Design the face of a mini hi-fi, 200 wide, from z 6 to 306, joining the case at y 215. It carries controls and boards, near mains parts. Datum: middle of the back at table level, y forward, z up (mm).

- Board front faces and 2.6 screws (x, z): controls y 241.6, (±36, 177.5), (±71, 120), (±78, 232), (±78, 280); USB y 229.6, (-17.5, 99), (-17.5, 158); jacks y 233, (76, 20), (76, 66); USB socket y 245, (±17, 34).
- Key frame, front y 251.8: screws (0, 140), (0, 196). Seven keys a side, x 36 to 86, z 129 to 220.5.
- Knob axis z 168, with two snap-on rings, inner radii 36.5 and 42.5.
- Display 68 x 22 at z 266, with a 10 mm eye on each side at x ±50; jacks at x 84, z 31 and 55; USB plug at z 34.
- Snap-on window and trim, 140 wide: arms at z 240, 288, 20, 88, catching at y 245.
- Tray, underside z 9: screws at x 0, ±65, y 224; walls x ±95, bumps at y 206, z 22.
- Top panel skirts x ±95: countersunk screws y 208, z 294.
- Side panels: three tongues each slip inside the face's side walls, x ±95.3 to ±97.2, reaching y 222, at z 84 to 119, 162 to 197 and 228 to 263.
- 100,000 a year.

Many screw seats at different depths, on a shaped face close to mains parts, point to one injection moulding in ABS V0. The shell is 2.5 mm thick and parts at the seam, with slides for the holes in the side tabs and the floor.

The keys and knob sit on a crowned band with a round podium, 106 mm across. Above and below it, flat beds at y 250 take the window and the trim; their arms pass through slots and catch behind ledges.

Each board has its own bosses, so it is screwed in from the rear with no separate frame. Three bosses behind the podium are long. They are cored from the front as well, where the knob and rings hide the holes, so that they do not become thick lumps.

Two pairs of tabs reach back outside the tray and the top panel's skirts. The lower pair has windows for the tray's bumps and a lead-in chamfer. The upper pair takes the countersunk screws. Key openings leave 0.5 mm of play or more.

CAD program (FreeCAD, mm):

```python
"""Front panel."""

import FreeCAD as App
import Part
from FreeCAD import Vector
from math import radians, tan

HALF, BASE, TOP, SEAM = 100, 6, 306, 215
WALL = 2.5
GAP = 0.3
DRAFT = 0.6
INSIDE = HALF - WALL
FRAME = HALF - 2 * WALL
CLEAR = 3.4
SMALL_PILOT = 2.1
SMALL_BOSS = 5.2
TONGUE_REACH = 7
TRAY_Z = 9
CLAW = (206, 22)
CLAW_D = 4
CLAW_WINDOW = (CLAW[0] - CLAW_D / 2 - GAP, CLAW[0] + 5, CLAW[1] - 3, CLAW[1] + 3)
FRONT_SCREWS = [(-65, 224), (0, 224), (65, 224)]
TAB_SCREW = (208, 294)
BED_Y, BED_HALF, TOP_SLOPE = 250, 70, 8
PILLAR = [(99.7, 237), (96, 247), (73, 253), (BED_HALF, 253), (BED_HALF, BED_Y)]
BAND_TOP, BAND_CREST, BAND_FOOT = [(246, 239), (259, 224)], 268.5, [(263, 119), (240, 103)]
CHEEK_PLAN, CHEEK_SIDE = [(99.8, 232), (89, 270)], [(226, 110), (238, 102), (280, 100), (280, 242), (243, 240), (226, 222)]
KNOB_Z = 168
PODIUM_Y = 269
PODIUM_D = 106
KNOB_FACE = 294
OUTER_RING = (52, 42.5, 5, 7)
INNER_RING = (42, 36.5, 7.5, 9.5)
RING_ARM = 7
WINDOW_Z = 225
WINDOW_REAR = 222
WINDOW_SLOPE = 4
WINDOW_R = 10
SKIN = 2
ARM_WIDE = 8
CATCH_Y = 245
WINDOW_ARMS = (240, 288)
TRIM_ARMS = (20, 88)
DISPLAY_Z, DISPLAY, EYES, USB_Z, JACK_X, JACKS = 266, (68, 22), [(-50, 266), (50, 266)], 34, 84, (31, 55)
FRONT_TABS, TAB_REAR = [(285, 301), (11, 32)], 199
GUIDES, GUIDE_X, SHELVES = [(238, 204), (172, 213), (94, 204), (82, 204), (277, 197)], 89.5, (76, 92)  # (z, rear end)
KEY_Y = 250
KEY_ARM = 1.8
KEY_PLAY = 0.5
INNER_KEY, OUTER_KEY = (36, 61, 211.5, 220.5), (62.2, 86, 211.5, 220.5)
SMALL_KEYS = [(53, 79, 199, 207), (53, 79, 129, 137)]
FAN_KEYS, FAN_KEY_RADII = [(40, 90, z - 8.9, z + 8.9) for z in (KNOB_Z - 19, KNOB_Z, KNOB_Z + 19)], (56, 84)
KEY_SCREWS = [(0, KNOB_Z - 28), (0, KNOB_Z + 28)]
PCB = 1.6
PANEL_Y, PANEL_SCREWS = 241.6, [(s * x, z) for x, z in [(36, 177.5), (71, 120), (78, 232), (78, 280)] for s in (-1, 1)]
USB_Y = 228
USB_SCREWS = [(-17.5, 158), (-17.5, 99)]
PILOT_DEEP, LONG_BOSSES = 15, [(PANEL_Y, PANEL_SCREWS[0]), (PANEL_Y, PANEL_SCREWS[1]), (USB_Y + PCB, USB_SCREWS[0])]
PORT_Y, PORT_PILOT_Y = 245, 252.5  # the socket's mouth lies 2 behind the trim's face
PORT_SCREWS = [(-17, USB_Z), (17, USB_Z)]
JACK_Y = 233
JACK_SCREWS = [(76, 20), (76, 66)]

X, Y, Z = Vector(1, 0, 0), Vector(0, 1, 0), Vector(0, 0, 1)


def outline(points, more=0):
    """A closed polygon, grown by more."""
    profile = Part.Face(Part.makePolygon([*points, points[0]]))
    return profile.makeOffset2D(more, join=2) if more else profile


def blocks(start, end, rectangles, draft=0):
    """Blocks along y over rectangles in x and z, narrowing towards the end by the draft."""
    slant = abs(end - start) * tan(radians(draft))
    rear, front = (0, slant) if end > start else (slant, 0)
    solids = []
    for a0, a1, b0, b1 in rectangles:
        x0, x1, z0, z1 = min(a0, a1), max(a0, a1), min(b0, b1), max(b0, b1)
        solids.append(
            Part.makeWedge(
                x0 + rear, min(start, end), z0 + rear, z0 + front, x0 + front,
                x1 - rear, max(start, end), z1 - rear, z1 - front, x1 - front,
            )
        )
    return solids


def fillet_along(solid, axis, r):
    """Round the edges that run along the axis."""
    edges = [e for e in solid.Edges if abs(e.tangentAt(e.FirstParameter).dot(axis)) > 0.999]
    return solid.makeFillet(r, edges)


def rounded(start, end, rectangle, r):
    return fillet_along(blocks(start, end, [rectangle])[0], Y, r)


def rounds(start, end, d, places):
    """Drafted pins along y, of diameter d at the start."""
    deep = abs(end - start)
    tip = d / 2 - deep * tan(radians(DRAFT))
    way = Vector(0, 1 if end > start else -1, 0)
    return [Part.makeCone(d / 2, tip, deep, Vector(x, start, z), way) for x, z in places]


def cylinders(start, end, r, places):
    """Straight pins along y."""
    return [Part.makeCylinder(r, end - start, Vector(x, start, z), Y) for x, z in places]


def about(place, wide, high):
    return place[0] - wide / 2, place[0] + wide / 2, place[1] - high / 2, place[1] + high / 2


def both(items):
    """Rectangles on both sides of the middle."""
    return [(s * p[0], s * p[1], *p[2:]) for p in items for s in (-1, 1)]


def symmetric(points):
    return [*points, *[(-a, b) for a, b in reversed(points)]]


def mirrored(shape):
    return shape.mirror(Vector(0, 0, 0), X)


def band_side(x, more):
    """The control band seen from the side, grown by more."""
    points = [
        Vector(x, y, z)
        for y, z in [*BAND_FOOT, (SEAM + 5, BAND_FOOT[1][1]), (SEAM + 5, BAND_TOP[0][1]), *BAND_TOP]
    ]
    crest = Part.Arc(points[-1], Vector(x, BAND_CREST, KNOB_Z), points[0]).toShape()
    profile = Part.Face(Part.Wire([*Part.makePolygon(points).Edges, crest]))
    return profile.makeOffset2D(more, join=2) if more else profile


def window_top(y):
    return TOP - 0.8 - (y - WINDOW_REAR) * tan(radians(WINDOW_SLOPE))


def front_body(inset):
    """The front panel as a solid that runs on behind the seam; with an inset, the room in it."""
    rear, far = SEAM - 22, KNOB_FACE
    side = [(rear, BASE - 22 * tan(radians(DRAFT))), (far, BASE + (far - SEAM) * tan(radians(DRAFT))), (far, TOP - (far - SEAM) * tan(radians(TOP_SLOPE))), (rear, TOP + 22 * tan(radians(TOP_SLOPE)))]
    bed = [(SEAM, window_top(SEAM) - SKIN), (BED_Y, window_top(BED_Y) - SKIN), (BED_Y, WINDOW_Z - GAP), (far, WINDOW_Z - 1), (far, TOP + 9), (SEAM, TOP + 9)]
    cheek_plan = [*CHEEK_PLAN[::-1], (HALF + 9, 2 * CHEEK_PLAN[0][1] - CHEEK_PLAN[1][1] + 6), (HALF + 9, far), (CHEEK_PLAN[1][0], far)]
    cheek = (
        outline([Vector(0, y, z) for y, z in CHEEK_SIDE], inset)
        .extrude(X * (HALF + 9))
        .common(outline([Vector(x, y, 0) for x, y in cheek_plan], inset).extrude(Z * TOP))
    )
    window = Part.makeBox(
        2 * (BED_HALF + inset), far + 20 - WINDOW_REAR + 2 * inset, TOP + 20,
        Vector(-BED_HALF - inset, WINDOW_REAR - inset, 0),
    )
    window = fillet_along(window, Z, WINDOW_R + inset)
    recess = outline([Vector(-HALF, y, z) for y, z in bed], inset).extrude(X * (2 * HALF)).common(window)
    plan = symmetric([(2 * HALF - PILLAR[0][0], rear), *PILLAR])
    band = band_side(inset + 1 - HALF, -inset).extrude(X * (2 * (HALF - 1 - inset)))
    return (
        outline([Vector(x, y, 0) for x, y in plan], -inset)
        .extrude(Z * (TOP + 9))
        .common(outline([Vector(-HALF - 1, y, z) for y, z in side], -inset).extrude(X * (2 * (HALF + 1))))
        .fuse(band)
        .fuse(rounds(BED_Y - WALL - 1, PODIUM_Y - inset, PODIUM_D - 2 * inset, [(0, KNOB_Z)]))
        .cut(cheek)
        .cut(mirrored(cheek))
        .cut(recess)
    )


far = PODIUM_Y
seats = [(PANEL_Y, PANEL_SCREWS), (USB_Y + PCB, USB_SCREWS), (JACK_Y, JACK_SCREWS), (KEY_Y + KEY_ARM, KEY_SCREWS)]
bosses, pilots = rounds(far, PORT_Y, SMALL_BOSS + 0.6, PORT_SCREWS), []
for y, places in seats:
    bosses += rounds(far, y, SMALL_BOSS + 0.6, places)
    pilots += rounds(y, y + PILOT_DEEP, SMALL_PILOT, places)
inner = Part.makeCompound(bosses).cut(pilots)
tabs = both([(FRAME + 0.05, INSIDE, *z) for z in FRONT_TABS])
inner = inner.fuse(blocks(SEAM, TAB_REAR, tabs, DRAFT)).fuse(blocks(SEAM, far, tabs, -DRAFT))
for z, end in GUIDES:
    inner = inner.fuse(blocks(far, end, both([(GUIDE_X - 0.4, GUIDE_X + 2.3, z - 5.4, z + 5), (GUIDE_X, FRAME + 0.4, z - 5.4, z - 2.7)]), DRAFT))
    inner = inner.fuse(blocks(far, SEAM + TONGUE_REACH + 1, both([(GUIDE_X + 1, HALF, z - 5.4, z - 2.7)]), DRAFT))
inner = (
    inner.fuse(blocks(BED_Y, PANEL_Y - 6, [(-BED_HALF + 5, BED_HALF - 5, z - 0.9, z + 0.9) for z in SHELVES], DRAFT))
    .fuse(blocks(BED_Y, CATCH_Y, both([(BED_HALF, BED_HALF + 2, z - ARM_WIDE / 2, z + ARM_WIDE / 2) for z in WINDOW_ARMS + TRIM_ARMS])))
    .fuse(blocks(SEAM, far, [(x - 5, x + 5, BASE + 2, TRAY_Z - 0.18) for x, _ in FRONT_SCREWS], -DRAFT))
    .common(front_body(WALL / 2))
)

p = (
    front_body(0)
    .cut(front_body(WALL))
    .cut(blocks(0, SEAM, [(-HALF - 9, HALF + 9, 0, TOP + 9)]))
    .fuse(inner.Solids)
    .fuse(rounds(BED_Y, PORT_PILOT_Y + 1.5, SMALL_BOSS, PORT_SCREWS))
    .cut(rounds(PORT_Y, PORT_PILOT_Y, SMALL_PILOT, PORT_SCREWS))
)

# holes of the screws and claws in the tabs and the floor
tab_centre = Vector(INSIDE - 0.07, *TAB_SCREW)
tab_profile = [(-WALL, 0), (-WALL, CLEAR / 2), (CLEAR / 2 - 3.1, CLEAR / 2), (0, 3.1), (WALL, 3.1), (WALL, 0)]
tab_hole = outline([tab_centre + Vector(x, r, 0) for x, r in tab_profile]).revolve(tab_centre, X, 360)
claw_hole = blocks(*CLAW_WINDOW[:2], [(FRAME - 1, HALF, *CLAW_WINDOW[2:])])[0]
lead_in = outline(
    [Vector(x, y, FRONT_TABS[1][0]) for x, y in [(FRAME, TAB_REAR + 3), (FRAME, TAB_REAR), (FRAME + 1.1, TAB_REAR)]]
).extrude(Z * (FRONT_TABS[1][1] - FRONT_TABS[1][0]))
for tool in (tab_hole, claw_hole, lead_in):
    p = p.cut(tool).cut(mirrored(tool))
p = p.cut([Part.makeCylinder(CLEAR / 2, TRAY_Z - BASE + 1, Vector(x, y, BASE - 1)) for x, y in FRONT_SCREWS])

# openings in the face
fan = (
    cylinders(KEY_Y, far + 1, FAN_KEY_RADII[1] + KEY_PLAY, [(0, KNOB_Z)])[0]
    .cut(cylinders(KEY_Y, far + 1, FAN_KEY_RADII[0] - KEY_PLAY, [(0, KNOB_Z)])[0])
    .common(
        blocks(KEY_Y, far + 1, [(
            FAN_KEYS[0][0] - 2 * KEY_PLAY, FAN_KEYS[0][1] + 2 * KEY_PLAY,
            FAN_KEYS[0][2] - 2 * KEY_PLAY, FAN_KEYS[-1][3] + 2 * KEY_PLAY,
        )])[0]
    )
)
p = p.cut(fan).cut(mirrored(fan))
for x0, x1, z0, z1 in [(INNER_KEY[0], OUTER_KEY[1], *INNER_KEY[2:]), *SMALL_KEYS]:
    key = rounded(KEY_Y, far + 1, (x0 - KEY_PLAY, x1 + KEY_PLAY, z0 - KEY_PLAY, z1 + KEY_PLAY), 2.5 + KEY_PLAY)
    p = p.cut(key).cut(mirrored(key))
for opening in (about((0, DISPLAY_Z), *DISPLAY), about((0, USB_Z), 18, 10)):
    p = p.cut(rounded(BED_Y - WALL, BED_Y, opening, 1))
p = (
    p.cut(blocks(BED_Y - WALL, BED_Y, both([(BED_HALF - WALL, BED_HALF, z - ARM_WIDE / 2 - GAP, z + ARM_WIDE / 2 + GAP) for z in WINDOW_ARMS + TRIM_ARMS])))
    .cut(cylinders(BED_Y - WALL, BED_Y, 5, EYES))
    .cut(cylinders(PANEL_Y, far, 3.5, [(JACK_X, z) for z in JACKS]))
    .cut(cylinders(far - WALL, far, 5.5, [(0, KNOB_Z)]))
)
for y, place in LONG_BOSSES:
    p = p.cut(rounds(far, y + PILOT_DEEP + 2, 3, [place]))
for _, r, *_ in (OUTER_RING, INNER_RING):
    ring = cylinders(far - WALL, far, r + 2, [(0, KNOB_Z)])[0].cut(cylinders(far - WALL, far, r - GAP, [(0, KNOB_Z)])[0])
    arm = blocks(far - WALL, far, [about((r, KNOB_Z), 10, RING_ARM + 1.2)])[0]
    for angle in (45, 135, 225, 315):
        p = p.cut(ring.common(arm.rotated(Vector(0, 0, KNOB_Z), Y, angle)))

result = p.removeSplitter()
Part.show(result)
```
